- Front half of a linear drive's gearbox. It passes the thrust, 800 N at peak, to two side pins.
- Datum: joint plane z = 0, forward positive; spindle axis x = y = 0.
- Spindle: 10 mm, runs out through the front. Motor: behind the rear cover, its axis at (0, -23.5).
- Side pins: 6 mm, inner ends M6 x 0.75, along x at z = 41. Each takes 400 N, 22 mm from the axis.
- Thrust bush: body 14 x 6, flange 20 x 1 with its back at z = 30.7. Guide bush: 12 x 6 from z = 37.2.
- Turning inside: a 26.8 mm gear to z = 5.5, then a 22 mm sleeve to z = 29.
- Layshaft bush 6 x 6 at (-5.4, -14.85) from z = 6; its 6.4 mm pinion runs behind.
- Rear cover: M4 screws at (±12, 12) from behind and (0, -33.5) from the front; 3 mm dowels at (11.5, -14) and (-9.5, -30.5).
- The rod end stops on the front face, z = 47.
- Width at most 38 mm. Dry rooms; 5,000 a year.

Two side pins and a row of bearings call for one stiff, light body. At 5,000 a year a die pays, so it is cast in A380 and then faced, bored and tapped.

- The barrel tapers from 30.4 to 29.2 mm and its cored room from 24 to 22.8 mm. The wall round that room stays a little over 3 mm, save beside the layshaft's bush, and the 22 mm sleeve runs clear. There the bush's seat leaves only 0.8 mm, and 0.5 mm at its chamfered mouth; this will do, as the teeth push the layshaft away from the spindle.
- The gear's room is 28 mm at the joint, 0.6 mm clear of the teeth there and 0.3 mm at their front end.
- Four pockets lighten the nose. Between them a solid strip at least 10 mm wide runs out to each pin, leaving about 2 mm of metal on either side of the 6 mm hole.
- Raised pads carry flats 14.9 mm from the axis, so each pin enters a square face.
- Thrust and guide bush seats lie on one axis and are bored from the joint side.
- The two upper M4 holes are blind, tapped 8.7 mm deep in their own bosses. The lower screw passes through the 4 mm flange.

The model, in CadQuery:

```python
"""Gear housing."""

from math import acos, atan2, cos, hypot, pi, radians, sin, sqrt, tan
import cadquery as cq

MOTOR_DROP = 23.5  # from the spindle's axis down to the motor's
SCREW_AT, CORNER_R, BELLY_R = 12, 4, 14.5
PLATE_T = 4
DRAFT, CORE_DRAFT, BLEND = 1.5, 3, 0.5
TOP_SCREWS = [(-SCREW_AT, SCREW_AT), (SCREW_AT, SCREW_AT)]
LOW_SCREW = (0, -33.5)  # enters from the housing's side
DOWELS = [(11.5, -14), (-9.5, -30.5)]
DOWEL_D = 3
DOWEL_PLAY = 0.03
M4_CLEAR = 4.5
M4_CORE = 3.3
M4_TAPPED = 8.7
M4_DRILLED = 9.9
SPINDLE_WAY, MOUTH_D, MOUTH_L = 11, 11.8, 1.5
LEAD_IN = 0.3
MODULE, PINION_TEETH, WHEEL_TEETH, LAY_TEETH, GEAR_TEETH = 0.4, 15, 36, 13, 65
SHIFT = 0.5
FAST_CENTRES = MODULE * (PINION_TEETH + WHEEL_TEETH) / 2
SLOW_CENTRES = MODULE * ((LAY_TEETH + GEAR_TEETH) / 2 + SHIFT)
LAY_DROP = (SLOW_CENTRES**2 - FAST_CENTRES**2 + MOTOR_DROP**2) / (2 * MOTOR_DROP)
LAY_AT = (-sqrt(SLOW_CENTRES**2 - LAY_DROP**2), -LAY_DROP)
NUT_L = 24
NUT_Z = 2
CUP_FLOOR = 3
BUSH_D = 14
BUSH_WALL = 1
BUSH_SEAT_L, SPOT_D, SPOT_DEPTH = 6.5, 20.5, 0.3
THRUST_T, END_FLOAT = 0.5, 0.2  # the float is set by the choice of washer
SLEEVE_END = NUT_Z + NUT_L
FRONT_SEAT_Z = SLEEVE_END + CUP_FLOOR + THRUST_T + END_FLOAT + BUSH_WALL
GUIDE_D = 12
GUIDE_L = 6
LAY_BUSH_D = 6
LAY_VENT_D = 4
LAY_FRONT_Z, LAY_FRONT_L = 6, 6
NOSE_Z, BARREL_D, NOSE_D, NOSE_EDGE = 47, 30.4, 29.2, 1
SCREW_BOSS_Z = 12.5
LAY_BOSS_D, LAY_BOSS_Z = 10.4, 16
GUSSET_AT, GUSSET_T, GUSSET_FOOT, GUSSET_ANGLE = 5.7, 2.4, 35.4, 44
GEAR_ROOM_D, LAY_ROOM_D = 28, 8.6
BARREL_ROOM_D, BARREL_ROOM_END_D = 24, 22.8
NOSE_POCKET_Z, NOSE_HUB_D, NOSE_RIM_D, PIN_PAD_W, NOSE_RIB_T = 34, 16.6, 25, 10, 1.6
PAD_Z, PAD_W, PAD_H, PAD_RAMP, PAD_FLANK = 35, 14, 0.7, 1.2, 30  # raised round each trunnion
PIN_Z, PIN_FLAT_AT = 41, 14.9
PIN_D = 6


def slope(angle):
    return tan(radians(angle))


def round_body(*steps):
    """A solid about z through steps (diameter, z): a boss, a core, a drilled and chamfered hole."""
    ends = [(0, z) for d, z in (steps[-1], steps[0]) if d]
    section = [(d / 2, z) for d, z in (*steps, *ends)]
    return cq.Workplane("XZ").polyline(section).close().revolve(360, (0, 0, 0), (0, 1, 0))


def round_core(*steps):
    """A round body whose far edge is blended."""
    return round_body(*steps).edges(">Z").fillet(BLEND)


def inner_edges(part, z):
    """Where ribs and bosses stand on the face at z."""
    face = part.faces("|Z").filter(lambda f: abs(f.Center().z - z) < 0.01).val()
    return [edge for wire in face.innerWires() for edge in wire.Edges()]


def seat(d, mouth, end, lead_in=LEAD_IN):
    """A bore from mouth to end, with its lead-in chamfer."""
    way = 1 if end > mouth else -1
    return round_body((d + 2 * lead_in, mouth), (d, mouth + way * lead_in), (d, end))


def carrier_seats(spot, way):
    """From the spot face for a carrier bush outward: its seat, chamfered for the flange's bend, then the guide's."""
    step = spot + way * BUSH_SEAT_L
    return (
        round_body((SPOT_D, spot - way * BUSH_WALL), (SPOT_D, spot))
        .union(seat(BUSH_D, spot, step, BUSH_WALL))
        .union(seat(GUIDE_D, step, step + way * GUIDE_L))
    )


def spindle_way(mouth, way):
    """The spindle's way into a casting from outside, with its cast lead-in."""
    return round_body((MOUTH_D, mouth), (SPINDLE_WAY, mouth + way * MOUTH_L), (SPINDLE_WAY, mouth + way * GUIDE_L))


def blind_m4(way):
    """A blind M4 hole from z = 0."""
    point = M4_DRILLED + M4_CORE / 2 * slope(20)
    return round_body((4, 0), (4, way * M4_TAPPED), (M4_CORE, way * M4_TAPPED), (M4_CORE, way * M4_DRILLED), (0, way * point))


def drafted(outline, height, edge=0):
    """An outline drawn up with draft, its far edge rounded."""
    body = outline.extrude(height, taper=DRAFT)
    return body.faces(">Z").edges().fillet(edge) if edge else body


def gearbox_outline():
    """The flange: two screw corners above, a half round about the motor below."""
    rise = SCREW_AT + MOTOR_DROP
    side = atan2(rise, SCREW_AT) - acos((BELLY_R - CORNER_R) / hypot(rise, SCREW_AT))
    middle = (side + pi / 2) / 2
    top = (SCREW_AT, SCREW_AT + CORNER_R)
    corner = (SCREW_AT + CORNER_R * cos(middle), SCREW_AT + CORNER_R * sin(middle))
    upper = (SCREW_AT + CORNER_R * cos(side), SCREW_AT + CORNER_R * sin(side))
    lower = (BELLY_R * cos(side), BELLY_R * sin(side) - MOTOR_DROP)
    left_top, left_corner, left_upper, left_lower = [(-x, y) for x, y in (top, corner, upper, lower)]
    return (
        cq.Workplane("XY")
        .moveTo(*lower)
        .lineTo(*upper)
        .threePointArc(corner, top)
        .lineTo(*left_top)
        .threePointArc(left_corner, left_upper)
        .lineTo(*left_lower)
        .threePointArc((0, -MOTOR_DROP - BELLY_R), lower)
        .close()
    )


def nose_pockets():
    """Four cored pockets in the nose; pads for the trunnions stay between them."""
    outlines = []
    for z in (NOSE_POCKET_Z, NOSE_Z):
        inset = (NOSE_Z - z) * slope(CORE_DRAFT)
        outline = (
            cq.Sketch()
            .circle(NOSE_RIM_D / 2 - inset)
            .circle(NOSE_HUB_D / 2 + inset, mode="s")
            .push([((NOSE_RIB_T + NOSE_D) / 2 + inset, (PIN_PAD_W + NOSE_D) / 2 + inset)])
            .rect(NOSE_D, NOSE_D, mode="i")
            .reset()
            .vertices()
            .fillet(1.5 - inset)
        )
        outlines.append(outline.moved(cq.Location((0, 0, z))))
    return (
        cq.Workplane("XY")
        .placeSketch(*outlines)
        .loft()
        .faces("<Z")
        .edges()
        .fillet(BLEND)
        .mirror("YZ", union=True)
        .mirror("XZ", union=True)
    )


def barrel_d(z):
    return BARREL_D + (NOSE_D - BARREL_D) * (z - PLATE_T) / (NOSE_Z - PLATE_T)


def trunnion_pads():
    """The barrel is thickened on both sides of its nose, with ramps all round."""
    foot = sqrt(NOSE_D**2 - PAD_W**2) / 2
    top = PAD_Z + PAD_RAMP
    pads = round_body((barrel_d(PAD_Z) - 0.2, PAD_Z), (barrel_d(top) + 2 * PAD_H, top), (NOSE_D + 2 * PAD_H, NOSE_Z))
    end, end_w = foot + 3, PAD_W - 2 * 3 * slope(PAD_FLANK)
    right = [(foot, -PAD_W / 2), (end, -end_w / 2), (end, end_w / 2), (foot, PAD_W / 2)]
    left = [(-x, -y) for x, y in right]
    outline = cq.Workplane("XY", origin=(0, 0, PAD_Z)).polyline(right + left).close()
    return pads.edges(">Z").fillet(NOSE_EDGE).intersect(outline.extrude(NOSE_Z - PAD_Z))


def housing_shell():
    """The gear housing as the die shapes it, without holes."""
    corner_r = CORNER_R - PLATE_T * slope(DRAFT)
    angle = radians(GUSSET_ANGLE)
    under_slope = cq.Workplane(cq.Plane((0, -GUSSET_FOOT, PLATE_T), (1, 0, 0), (0, cos(angle), -sin(angle))))
    gusset = (
        cq.Workplane("XY", origin=(0, -(GUSSET_FOOT + 12) / 2, PLATE_T))
        .rect(GUSSET_T, GUSSET_FOOT - 10)
        .extrude(GUSSET_FOOT - 11, taper=1)
        .intersect(under_slope.box(100, 100, 100, centered=(True, True, False)))
    )
    screw_bosses = (
        cq.Sketch()
        .circle(BARREL_D / 2 - 0.05)
        .push(TOP_SCREWS)
        .circle(corner_r)
        .reset()
        .clean()
        .vertices()
        .fillet(2 * BLEND)
    )
    screw_bosses = cq.Workplane("XY", origin=(0, 0, PLATE_T)).placeSketch(screw_bosses)
    lay_boss = cq.Workplane("XY", origin=(*LAY_AT, PLATE_T)).circle(LAY_BOSS_D / 2)

    housing = (
        drafted(gearbox_outline(), PLATE_T)
        .union(gusset.translate((-GUSSET_AT, 0, 0)))
        .union(gusset.translate((GUSSET_AT, 0, 0)))
        .union(round_body((BARREL_D, PLATE_T), (NOSE_D, NOSE_Z)))
    )
    # where the gussets meet the barrel
    joints = housing.edges().filter(
        lambda e: e.geomType() != "LINE" and PLATE_T + 0.1 < e.Center().z < NOSE_Z - 0.1
    )
    housing = housing.newObject([*joints.vals(), *inner_edges(housing, PLATE_T)]).fillet(BLEND)
    housing = (
        housing.edges(">Z")
        .fillet(NOSE_EDGE)
        .union(trunnion_pads())
        .union(drafted(screw_bosses, SCREW_BOSS_Z - PLATE_T, edge=0.8))
        .union(drafted(lay_boss, LAY_BOSS_Z - PLATE_T, edge=0.8))
    )
    # rooms for the output gear, the nut carrier and the layshaft's pinion
    narrower = 2 * LAY_FRONT_Z * slope(CORE_DRAFT)
    lay_room = round_core((LAY_ROOM_D, 0), (LAY_ROOM_D - narrower, LAY_FRONT_Z))
    return (
        housing.cut(round_core((GEAR_ROOM_D, 0), (GEAR_ROOM_D - narrower, LAY_FRONT_Z)))
        .cut(round_core((BARREL_ROOM_D, LAY_FRONT_Z), (BARREL_ROOM_END_D, FRONT_SEAT_Z - SPOT_DEPTH)))
        .cut(lay_room.translate((*LAY_AT, 0)))
        .cut(nose_pockets())
    )


lay_seat = seat(LAY_BUSH_D, LAY_FRONT_Z, LAY_FRONT_Z + LAY_FRONT_L)
lay_vent = round_body((LAY_VENT_D, LAY_FRONT_Z), (LAY_VENT_D, LAY_FRONT_Z + LAY_FRONT_L + 1))
housing = (
    housing_shell()
    .cut(carrier_seats(FRONT_SEAT_Z, 1))
    .cut(spindle_way(NOSE_Z, -1))
    .cut(lay_seat.translate((*LAY_AT, 0)))
    .cut(lay_vent.translate((*LAY_AT, 0)))
)
for at in TOP_SCREWS:
    housing = housing.cut(blind_m4(1).translate((*at, 0)))
housing = housing.cut(round_body((M4_CLEAR, 0), (M4_CLEAR, PLATE_T)).translate((*LOW_SCREW, 0)))
for at in DOWELS:
    housing = housing.cut(seat(DOWEL_D + DOWEL_PLAY, 0, PLATE_T).translate((*at, 0)))

# trunnion flats and seats
flat = cq.Workplane("XY", origin=(PIN_FLAT_AT, 0, PAD_Z)).box(2, NOSE_D, NOSE_Z, centered=(False, True, False))
pin_seat = seat(PIN_D, PIN_FLAT_AT, 0).rotate((0, 0, 0), (0, 1, 0), 90).translate((0, 0, PIN_Z))
for tool in (flat, pin_seat):
    housing = housing.cut(tool).cut(tool.mirror("YZ"))

result = housing
```
